A spring balancer on a robot arm is a steel can, out of which a rod is pulled against two nested coil springs. Design the end plate that the rod passes through and the springs push on.

- Can: 178 mm outside, with a recess 152 mm wide and 6 deep in its end, and six M6 threads on a 164 mm circle.
- Springs: the outer is 146 mm outside and 114 inside, the inner 109 and 84. Both must stay centred. Together they push the plate out of the can with up to 10.5 kN.
- Rod: 32 mm, guided by a pressed-in bush, 42 mm outside and 42 long, with two 3 mm grease holes at mid-length.
- Buffer: a polyurethane sleeve on the rod, 70 mm outside, meets the plate's inner end and stops the arm if it overruns. The drive's peak torque, 12.9 kN m on a lever of 0.236 m and shared by two balancers, then adds at least 27 kN to the springs' push.
- A metal-cased wiper, 42 × 5 mm, keeps grinding dust out.
- The bush is greased from outside through an M6 nipple.
- 600 are needed a year.

Everything that must run true to the rod lies on one axis, so the plate is turned from C45, with spigot, bush bore and grease groove cut in one chucking. The 4 mm spigot enters the can's recess with 0.04 mm of play.

An 82 mm nose centres the inner spring with 1 mm a side. That spring stands on a 112 mm step, 4 mm further into the can than the outer spring's seat, and the step's rim centres the outer spring, again with 1 mm a side.

The nose also gives the bush its full 42 mm of seat. A thin lip with a 34 mm hole parts bush and wiper. A ring groove, 64 mm across and 4 wide, lies over the bush's grease holes; the nipple's drilling runs 28 mm down into it, so the bush may be pressed in at any angle.

The flange is 184 mm wide and 20 thick. Each of its six screws carries 10.5 / 6 = 1.75 kN from the springs. With the drive pushing against the buffer it is at least (10.5 + 27) / 6 = 6.3 kN, where an M6 screw of class 12.9 bears 20.1 mm² × 970 MPa = 19.5 kN at its proof stress. An arm that runs into the buffer at speed pushes harder still; that force must be worked out from the buffer's curve before the screws are settled.

The model, in OpenSCAD:

```openscad
// Balancer plate.

$fn = 180;
eps = 0.01;

SLIP = 0.04;  // a spigot under its bore

// metal-cased rod wiper, nbr
WIPER_OUTSIDE = 42;
WIPER_WIDTH = 5;

// DIN 71412 A
NIPPLE_D = 6;
NIPPLE_CORE = 5;
NIPPLE_THREAD_DEPTH = 7;

CAN_D = 180;
CAN_PILOT = 152;

FRONT_BOLT_COUNT = 6;
FRONT_BOLT_CIRCLE = 164;
FRONT_BOLT_START = 30;
FRONT_BOLT_CLEARANCE = 6.6;
FRONT_BOLT_GRIP = 20;

BUSH_D = 42;
SPRING_GUIDE = 41;  // radius inside the inner spring
// the inner spring stands on a step at each end, which centres the outer one
STEP_R = 56;
SPRING_STEP = 4;
PISTON_D = 32;
BUSH_START = -30;
BUSH_END = 12;
WIPER_AT = FRONT_BOLT_GRIP - WIPER_WIDTH;

FRONT_PLATE = [
    [BUSH_D / 2, BUSH_START, 0.5],
    [SPRING_GUIDE, BUSH_START, 2],
    [SPRING_GUIDE, -4 - SPRING_STEP],
    [STEP_R, -4 - SPRING_STEP, 1],
    [STEP_R, -4],
    [(CAN_PILOT - SLIP) / 2, -4, 0.5],
    [(CAN_PILOT - SLIP) / 2, 0],
    [CAN_D / 2 + 2, 0, 1],
    [CAN_D / 2 + 2, FRONT_BOLT_GRIP, 1],
    [WIPER_OUTSIDE / 2, FRONT_BOLT_GRIP, 0.5],
    [WIPER_OUTSIDE / 2, WIPER_AT],
    [PISTON_D / 2 + 1, WIPER_AT],
    [PISTON_D / 2 + 1, BUSH_END],
    [BUSH_D / 2, BUSH_END]
];

GROOVE_AT = (BUSH_START + BUSH_END) / 2;
GROOVE_WIDTH = 4;
PLATE_GROOVE_D = 64;
BUSH_NIPPLE_Y = -29;
// a grease way that runs on from the thread
BUSH_NIPPLE_DRILLED = FRONT_BOLT_GRIP - GROOVE_AT - GROOVE_WIDTH / 4;

// The point at distance c from corner p towards corner q.
function toward(p, q, c) =
    let (a = [p[0], p[1]], b = [q[0], q[1]])
    a + (b - a) * c / norm(b - a);

// The corners of a profile; one that is given as [r, z, c] is chamfered by c.
function broken(profile) =
    let (n = len(profile))
    [for (k = [0 : n - 1])
        let (p = profile[k])
        each len(p) == 2
            ? [p]
            : [toward(p, profile[(k + n - 1) % n], p[2]),
               toward(p, profile[(k + 1) % n], p[2])]];

// Revolves a profile of [r, z] about the z axis.
module turned(profile) {
    rotate_extrude()
        polygon(broken(profile));
}

// A hole that goes down from z = 0.
module hole(diameter, depth) {
    translate([0, 0, -depth])
        cylinder(d = diameter, h = depth + eps);
}

module grease_groove(diameter) {
    translate([0, 0, GROOVE_AT - GROOVE_WIDTH / 2])
        cylinder(d = diameter, h = GROOVE_WIDTH);
}

// Clearance holes for the front bolts.
module cleared() {
    for (k = [0 : FRONT_BOLT_COUNT - 1])
        rotate([0, 0, FRONT_BOLT_START + 360 * k / FRONT_BOLT_COUNT])
            translate([FRONT_BOLT_CIRCLE / 2, 0, FRONT_BOLT_GRIP])
                hole(FRONT_BOLT_CLEARANCE, FRONT_BOLT_GRIP + eps);
}

module tapped_nipple() {
    translate([0, BUSH_NIPPLE_Y, FRONT_BOLT_GRIP]) {
        hole(NIPPLE_D, NIPPLE_THREAD_DEPTH);
        hole(NIPPLE_CORE, BUSH_NIPPLE_DRILLED);
    }
}

module plate() {
    difference() {
        turned(FRONT_PLATE);
        grease_groove(PLATE_GROOVE_D);
        cleared();
        tapped_nipple();
    }
}

plate();
```
